In an oil-fed glass cutter this piece joins the handle to the thin stem that carries the cutting head. Oil passes through it on a wick. The datum is its shoulder against the handle's sealing ring; forward is toward the glass.

- Handle: 12 mm across, M10 × 1 female thread 13 mm deep, behind a ring 1 mm thick with a 10.1 mm bore.
- Stem: 32.5 mm long, with a rear seat 4.53 mm across (h7) and 9 mm long; everything ahead of the seat is slimmer. The seat's front end lies flush with this piece's front face and must be held and sealed without other parts.
- Front face: 25 mm at most from the datum.
- Load: 44 N, leaning up to 30°, on a wheel centred 26.5 mm ahead of that face, 1.5 mm off the axis.
- Fingertips rest on it, in plain view.
- Quantity: 200,000 a year.

Everything here is round and coaxial, so it is turned from bar. Free-cutting steel cuts fast and grips a pressed stem firmly; nickel plating keeps it bright.

The body is 11.5 mm across and 19.5 mm long. Its last 4.5 mm curves in to a 6 mm tip, which leaves 0.75 mm of wall at the mouth. The M10 shank is 11 mm long, so 10 mm enters the handle beyond the ring.

The stem goes in from behind. A 4.7 mm passage lets its seat through for 21.5 mm, and the last 9 mm is reamed to 4.5 mm. Against a 4.53 mm seat that is a press fit which both holds and seals.

At the shoulder, 22 N of side load on a 46 mm lever, plus 38 N on the 1.5 mm offset, gives about 1.1 N·m. The thread's root, 8.8 mm across round the passage, sees about 18 MPa.

The model, in FreeCAD:

```python
"""Nose."""

import math

import FreeCAD as App
import Part
from FreeCAD import Vector

THREAD_D = 10
NOSE_D, NOSE_L = 11.5, 19.5
NOSE_TIP_D, SHOULDER_L = 6, 4.5
NOSE_SHANK_L, PASSAGE_D = 11, 4.7  # the stem goes in through the passage
BORE_D = 4.5
STEM_SEAT_L = 9
EDGE, LEAD = 0.2, 0.7  # broken edges, thread lead-ins

# half section, from the tip down the bore and back up the outside
outline = [
    (NOSE_TIP_D / 2, NOSE_L),
    (BORE_D / 2, NOSE_L),
    (BORE_D / 2, NOSE_L - STEM_SEAT_L),
    (PASSAGE_D / 2, NOSE_L - STEM_SEAT_L),
    (PASSAGE_D / 2, -NOSE_SHANK_L),
    (THREAD_D / 2 - LEAD, -NOSE_SHANK_L),
    (THREAD_D / 2, -NOSE_SHANK_L + LEAD),
    (THREAD_D / 2, 0),
    (NOSE_D / 2 - EDGE / 2, 0),
    (NOSE_D / 2, EDGE / 2),
    (NOSE_D / 2, NOSE_L - SHOULDER_L),
]
points = [Vector(x, 0, z) for x, z in outline]

# the shoulder arc leaves the cylinder tangentially
inset = (NOSE_D - NOSE_TIP_D) / 2
shoulder_r = (inset**2 + SHOULDER_L**2) / (2 * inset)
half_angle = math.asin(SHOULDER_L / shoulder_r) / 2
shoulder_mid = Vector(
    NOSE_D / 2 - shoulder_r * (1 - math.cos(half_angle)),
    0,
    NOSE_L - SHOULDER_L + shoulder_r * math.sin(half_angle),
)
shoulder = Part.Arc(points[-1], shoulder_mid, points[0]).toShape()

section = Part.Face(Part.Wire(Part.makePolygon(points).Edges + [shoulder]))
nose = section.revolve(Vector(0, 0, 0), Vector(0, 0, 1), 360)

result = nose
Part.show(result)
```
